On a facade-washing drone, a hood covers the electronics bay. Please design the frame that carries the hood's rim above the deck plate, where water lies.

Measure from the middle of the hood's front edge, y rearward. The hood's outline has corners at (±141, 0), (±136, 131) and (±95, 197) mm. Its rim lies 14 mm above the deck. Between frame and rim goes a soft foam gasket, 3 mm thick and 3.5 mm wide, which seals when squeezed to 2 mm. Four M3 screws pass down through hood, gasket, frame and deck at (±48, 7) and (±60, 190). The gasket has pads there, 11 mm across, with 6 mm holes.

The frame is sealed to the deck with silicone. It meets spray and sun, and must lie flat all round. We need 100 a year.

The frame has to fill 12 mm of the 14 and leave the gasket exactly 2. Foam alone cannot set that gap, because each screw would crush it as far as the fitter turns. So a 6 mm stop rises 2 mm round every screw, through the gasket's holes, and the hood's rim lands on it.

The rest is a band 4 mm wide and 12 mm high along the hood's outline, half a millimetre wider than the gasket. The screws stand 7 mm inside the edge, so each has a round pad that runs into the band. The pad is 11 mm across, like the gasket's, and carries all 2.5 mm of the foam round the 6 mm stop. A pad of 8.4 mm, enough for the screw's hole, would carry only 1.2 mm of it, and water that creeps down past a screw would have just that to cross into the bay.

A hundred a year does not pay for a mould 282 mm wide. The frame is printed flat, with the stops on top, so nothing needs support. PETG is chosen because it warps little over that width.

The part in FreeCAD (millimetres):

```python
"""Hood plinth. It stands on the deck at z = 0; the middle of the hood's front edge is at y = 148."""

import FreeCAD as App
import Part
from FreeCAD import Vector

SIDES = (1, -1)
CLEAR = {2: 2.4, 3: 3.4, 4: 4.5, 5: 5.5}
REAR_FROM, REAR_HALF, TAIL = 148, 141, [(136, 279), (95, 345), (0, 345)]
GASKET_FITTED = 2
STOP_D, PAD_D = 6, 11  # the pads are as wide as the gasket's, to carry all its foam
PLINTH_H, PLINTH_W = 12, 4
HOOD_BASE = [(0, REAR_FROM), (REAR_HALF, REAR_FROM), *TAIL]
HOOD_FRONT_SPOTS, HOOD_REAR_SPOTS = [(side * 48, 155) for side in SIDES], [(side * 60, 338) for side in SIDES]
HOOD_SPOTS = HOOD_FRONT_SPOTS + HOOD_REAR_SPOTS


def rods(spots, z, d, length):
    return [Part.makeCylinder(d / 2, length, Vector(x, y, z)) for x, y in spots]


def outline(points):
    """A face through corners (x, y)."""
    corners = [Vector(x, y, 0) for x, y in points]
    return Part.Face(Part.makePolygon(corners + corners[:1]))


def whole(half):
    """The outline whose half at x >= 0 is given; a point on the middle of a straight edge is dropped."""
    kept = [p for p, near in zip(half, [half[1], *half[:-1]]) if p[0] or p[1] != near[1]]
    return kept + [(-x, y) for x, y in reversed(kept) if x]


def rim(edge, width, spots, height, pad):
    """A band inside an outline, with a pad round each screw."""
    outer = outline(edge)
    inner = outer.makeOffset2D(-width)
    up = Vector(0, 0, height)
    band = outer.extrude(up).cut(inner.extrude(up))
    return band.multiFuse(rods(spots, 0, pad, height)).removeSplitter()


plinth = rim(whole(HOOD_BASE), PLINTH_W, HOOD_SPOTS, PLINTH_H, PAD_D)
plinth = plinth.multiFuse(rods(HOOD_SPOTS, PLINTH_H, STOP_D, GASKET_FITTED))
for hole in rods(HOOD_SPOTS, 0, CLEAR[3], PLINTH_H + GASKET_FITTED):
    plinth = plinth.cut(hole)

result = plinth.removeSplitter()
Part.show(result)
```
